- Holds a small camera at the bow of a tracked robot, looking at the ground ahead.
- Datum: the front edge of the flat deck, on the centreline, at deck height.
- The centre of the camera's back is 40 mm ahead and 50 up, and the camera looks 17° down.
- The camera's back is a rounded cross, 72 mm wide and 50 high, with M4 screws from the front at 18 mm above and below centre. Its cable leaves at the centre through an M12x1.5 gland.
- Two side gussets, 2 mm thick, are welded to the bracket's edges afterwards.
- The deck is free for 40 mm behind its edge. The turret swings over at 98 mm.
- It must take a knock of 200 N on the camera, whose nose is 66 mm in front of its back.
- Rain and stones; 12 a year.

A single bend does the job: a foot on the deck and a riser leaning 17° forward, so that the camera looks down by the same angle. The bend lies 25 mm ahead of the deck's edge, which puts the camera where it is asked for.

I take 4 mm stainless 304, laser-cut and bent to 5 mm inside radius, with no paint for stones to chip. It is 72 mm wide, like the camera. A knock of 200 N down on the camera's nose, 103 mm ahead of the deck's edge, gives 20.7 N m in the foot there, or 108 MPa.

The thickness also carries the threads: M12x1.5 for the gland and two M4 for the camera's screws, so there are no nuts behind. The riser ends about 76 mm above the deck, 22 below the turret. Two screws hold the foot, 13 mm behind the deck's edge.

The part in CadQuery (millimetres):

```python
"""Front camera bracket. The origin is the outer corner of the bend, unrounded, 25 mm ahead of the brief's datum; x points forward, z up."""

import math
import cadquery as cq


def polar(r, angle, centre=(0, 0)):
    return (centre[0] + r * math.cos(math.radians(angle)), centre[1] + r * math.sin(math.radians(angle)))


def grid(us, vs):
    return [(u, v) for u in us for v in vs]


def both(v):
    return (-v, v)


CLEAR = {3: 3.4, 4: 4.5, 5: 5.5, 6: 6.6, 8: 9, 10: 11, 12: 12.5, 16: 16.5}
CAMERA_HOLES = grid([0], both(18))
BRACKET_T = 4
BRACKET_HALF = 36
FRONT_CAMERA_TILT = 17
FRONT_CAMERA_UP = 52
FRONT_BRACKET_HOLES = grid([-38], both(26))


def bracket_path(foot, tilt, up):
    return [(-foot, 0), (0, 0), polar(up + 26, 90 - tilt)]


def on_bracket(tilt, up):
    """Where a camera's back lies on its bracket."""
    x, z = polar(up, 90 - tilt)
    return cq.Plane(
        origin=(x, 0, z),
        xDir=(0, 1, 0),
        normal=(math.cos(math.radians(tilt)), 0, -math.sin(math.radians(tilt))),
    )


FRONT_BRACKET = bracket_path(48, FRONT_CAMERA_TILT, FRONT_CAMERA_UP)

heel, corner, top = FRONT_BRACKET
seat_at = on_bracket(FRONT_CAMERA_TILT, FRONT_CAMERA_UP)
holes = FRONT_BRACKET_HOLES

# The metal lies left of the path.
inner_corner = (-BRACKET_T * math.tan(math.radians((90 - FRONT_CAMERA_TILT) / 2)), BRACKET_T)
inner_top = polar(BRACKET_T, 180 - FRONT_CAMERA_TILT, top)

bracket = (
    cq.Workplane("XZ")
    .polyline([heel, corner, top, inner_top, inner_corner, (heel[0], BRACKET_T)])
    .close()
    .extrude(BRACKET_HALF, both=True)
)

# The bend
bracket = (
    bracket.edges("|Y")
    .edges(cq.selectors.NearestToPointSelector((corner[0], 0, corner[1])))
    .fillet(2 * BRACKET_T + 1)
)
bracket = (
    bracket.edges("|Y")
    .edges(cq.selectors.NearestToPointSelector((inner_corner[0], 0, inner_corner[1])))
    .fillet(BRACKET_T + 1)
)

# Holes in the foot
bracket = (
    bracket.copyWorkplane(cq.Workplane("XY", origin=(0, 0, BRACKET_T)))
    .pushPoints(holes)
    .hole(CLEAR[4])
)

# Holes for the camera
bracket = bracket.copyWorkplane(cq.Workplane(seat_at)).pushPoints([(0, 0)]).hole(12)
bracket = bracket.copyWorkplane(cq.Workplane(seat_at)).pushPoints(CAMERA_HOLES).hole(4)

result = bracket
```
